A white ring round the cable end of an elbow plug tells a line worker that it may be switched under load. It sits in a groove in a soft rubber collar: 51.6 mm diameter at the floor, 12.6 mm high and 1.2 mm deep, the collar being 54 mm across. To get there it must pass over two thin rubber ears, 58 mm across their tips, and then the collar itself. It stays put for the plug's life at -40 to +65 °C, in the wet, and must not stand out where it could be rubbed off. The plugs are made at 150,000 a year, one ring on each.

The ring has to stretch over the ears and collar and then hold itself, so it is white EPDM. One plain section means it can be sliced from extruded tube, with no mould.

Its free bore is 50.6 mm. In the groove it stretches by 2%, enough to stay snug without squeezing the soft collar. Passing the 58 mm ears takes under 15%, which the rubber easily recovers from.

The wall is 1.2 mm, the groove's depth, so the ring lies flush and nothing catches its edge. It is 12 mm high, which leaves 0.3 mm above and below for the saw's tolerance.

The part in OpenSCAD (millimetres):

```openscad
// Band.

$fn = 192;

COLLAR_R = 27;
BAND_TOP = -86;
BAND_H = 12;
BAND_T = 1.2;
BAND_STRETCH = 0.5;

eps = 0.01;

inner = COLLAR_R - BAND_T - BAND_STRETCH;

module band() {
    translate([0, 0, BAND_TOP - BAND_H])
        difference() {
            cylinder(r = inner + BAND_T, h = BAND_H);
            translate([0, 0, -eps])
                cylinder(r = inner, h = BAND_H + 2 * eps);
        }
}

band();
```
